A reel's drag brake needs a plate between its two friction washers, so that more faces rub. The washers are greased carbon laminate, 54 mm outside and 36 mm inside, and turn with the spool. Your part turns with a hexagonal steel hub, 16 mm across flats and 3 mm long, its corners turned to 17.6 mm. It must slide freely along the hub, so that both sides share the clamping.

The space between the washers is set at 1.2 mm, and the drum round them has a 54.4 mm bore. Clamping reaches 607 N, and the two faces together pass 4.1 Nm. A long run puts much of 3,000 J into this plate and its neighbour. Salt spray can get in. Keep it light. One per reel, 3,000 reels a year.

Flatness, hardness and free sliding matter most. Hard-rolled 301 stainless strip, 1.2 mm thick, brings the first two as bought. I laser cut the outline, so no tool has to be paid for, and polish the faces.

The disc is 54 mm across, to cover the washers fully. Its hexagonal hole is 16.2 mm across flats, which leaves 0.1 mm a side for sliding. Corner radii of 1 mm still clear the hub's turned corners.

Three curved windows save mass. They lie between radii 11 and 17 mm, inside the washers' 18 mm inner radius, so the rubbing faces stay whole. The spokes between them are 3.6 mm wide at the narrowest. Each carries about 98 N, which bends it to roughly 115 MPa, far below the strip's yield.

The part in CadQuery (millimetres):

```python
"""Brake disc."""

from math import cos, radians, sin
import cadquery as cq


def polar(radius, angle):
    return radius * cos(radians(angle)), radius * sin(radians(angle))


FRICTION_D = 54
BRAKE_DISC_T = 1.2
DISC_WINDOWS = [(14, 6, a - 40, 80) for a in (0, 120, 240)]  # for lightness
DRAG_HEX = 16


def hexagon(across, corner, height):
    return cq.Workplane("XY").polygon(6, 2 * across / 3**0.5).extrude(height).edges("|Z").fillet(corner)


def arc_slot(radius, width, start, span, height):
    end, middle = start + span, start + span / 2
    inner, outer = radius - width / 2, radius + width / 2

    def tip(angle, direction):
        x, y = polar(radius, angle)
        dx, dy = polar(width / 2, direction)
        return x + dx, y + dy

    return (
        cq.Workplane("XY")
        .moveTo(*polar(inner, start))
        .threePointArc(polar(inner, middle), polar(inner, end))
        .threePointArc(tip(end, end + 90), polar(outer, end))
        .threePointArc(polar(outer, middle), polar(outer, start))
        .threePointArc(tip(start, start - 90), polar(inner, start))
        .close()
        .extrude(height)
    )


plate = (
    cq.Workplane("XY")
    .circle(FRICTION_D / 2)
    .extrude(BRAKE_DISC_T)
    .cut(hexagon(DRAG_HEX + 0.2, 1, BRAKE_DISC_T))
)
for window in DISC_WINDOWS:
    plate = plate.cut(arc_slot(*window, BRAKE_DISC_T))

result = plate
```
